A folding drone arm is locked open by a pair of flat hooks that a hand lever pulls over a steel post, 2 kN on the pair. With the post's centre as datum and x along the arm, the post is 10 mm across, the hook's own 6 mm pin sits in the lever at (68, -3), the lever opens by turning 50° clockwise (x to the right, y up) about (42, -3), and a fixed 4 mm pin at (14, 8) is there to steer the hook so that only the lever moves it. Each hook has the room from 18.3 to 22.5 mm off the joint's middle plane, works in rain and fertiliser dust, and is needed 240,000 times a year.

Each hook carries 1 kN, and the critical place is the bar that passes over the post. It is 7.4 mm deep and 4 mm thick, and the pull runs 9.3 mm below its middle. In a straight bar bending would give 9,300/36.5 = 255 MPa, but the throat's 5.6 mm curve raises that 1.37 times at the inner edge, to 349. Tension adds 34, so about 380 MPa. Mild steel would yield, so I use 42CrMo4, quenched and tempered to 34 HRC.

A flat 4 mm part at this volume is blanked. The slot and hole are made while the steel is soft. Oiled blackening would soon rust in rain and fertiliser dust, so after hardening the hook gets a zinc-flake coat about 0.01 mm thick, and the hole is reamed to size last.

The seat has a 5.6 mm radius against the post's 5, so the hook drops on easily and still bears at the far side. Its lip reaches 30° round the post. A slot 4.1 mm wide, with 3.4 mm between its end centres, rides on the fixed pin and lifts the hook clear as the lever opens. The pivot hole measures 5.98 mm, to grip its pin.

The model, in build123d:

```python
"""Latch hook. The post's centre stands at (42, -41), and z = 0 on one flat face of the hook."""

import math
from collections import namedtuple
from build123d import *

POST = (42, -41)
POST_D = 10
HOOK_PIVOT = (110, -44)
LATCH_PIN_D = 6
GUIDE_PIN, GUIDE_PIN_D, HOOK_SLOT_ANGLE, HOOK_SLOT_RUN = (56, -33), 4, -55, 1.7  # the hooks ride on this pin, so that only the lever moves them
HOOK_T = 4
X = Vector(1, 0, 0)
Z = Vector(0, 0, 1)
CUT = Mode.SUBTRACT


def tan(degrees):
    return math.tan(math.radians(degrees))


def polar(r, degrees, z=0):
    return Vector(r * math.cos(math.radians(degrees)), r * math.sin(math.radians(degrees)), z)


def facing(at, along):
    return Plane(Vector(at), z_dir=Vector(along)).location


def turned(*profile, arc=360):
    """An (r, z) outline revolved about z."""
    return Solid.revolve(Face(Wire.make_polygon([(r, 0, z) for r, z in profile])), arc, Axis.Z)


Drilling = namedtuple("Drilling", "at along d depth tap tap_depth ream", defaults=(0, 0, 0))


def reamed(at, along, d, depth):
    return Drilling(at, along, round(d - 0.2, 1) if d < 13 else round(d) - 0.5, depth + 1, ream=d)


def drilled(holes):
    """What drills, taps and reamers take away."""
    cuts = []
    for h in holes:
        r, mouth = h.d / 2, (h.tap or h.ream or h.d) / 2
        deep = h.tap_depth or h.depth - 1
        step = [(mouth, deep), (r, deep)] if mouth > r else []
        cuts.append(facing(h.at, h.along) * turned((0, -1), (mouth, -1), *step, (r, h.depth), (0, h.depth + r * tan(31))))
    return cuts


HOOK_SEAT_R, HOOK_LIP = 5.6, 30
HOOK_SEAT = Vector(POST) + X * (HOOK_SEAT_R - POST_D / 2)
HOOK_OUTLINE = [(*tuple(HOOK_SEAT + polar(2 * HOOK_SEAT_R, 180 - HOOK_LIP))[:2], HOOK_SEAT_R), (*tuple(HOOK_SEAT + polar(HOOK_SEAT_R, 180 + HOOK_LIP) + polar(2, 270 + HOOK_LIP))[:2], 1),
                (32, -48.5, 2.5), (28, -38, 8), (34, -28, 7), (50, -28, 8), (59, -25, 6), (92, -36.5, 20), (117.5, -36.5, 7), (117.5, -51.5, 7), (76, -51.5, 20), (53, -45, 4), (49, POST[1] + HOOK_SEAT_R, 5)]
HOOK_SLOT_W = GUIDE_PIN_D + 0.1
HOOK_HOLES = [reamed((*HOOK_PIVOT, HOOK_T), -Z, LATCH_PIN_D - 0.02, HOOK_T + 2)]

with BuildPart() as hook:
    with BuildSketch() as plan:
        Polygon(*[p[:2] for p in HOOK_OUTLINE[::-1]], align=None)
        for x, y, r in HOOK_OUTLINE:
            fillet(plan.vertices().sort_by_distance((x, y, 0))[0], r)
        with Locations(GUIDE_PIN):
            SlotCenterToCenter(2 * HOOK_SLOT_RUN, HOOK_SLOT_W, HOOK_SLOT_ANGLE, mode=CUT)
    extrude(amount=HOOK_T, dir=Z)
    add(drilled(HOOK_HOLES), mode=CUT)

result = hook.part
```
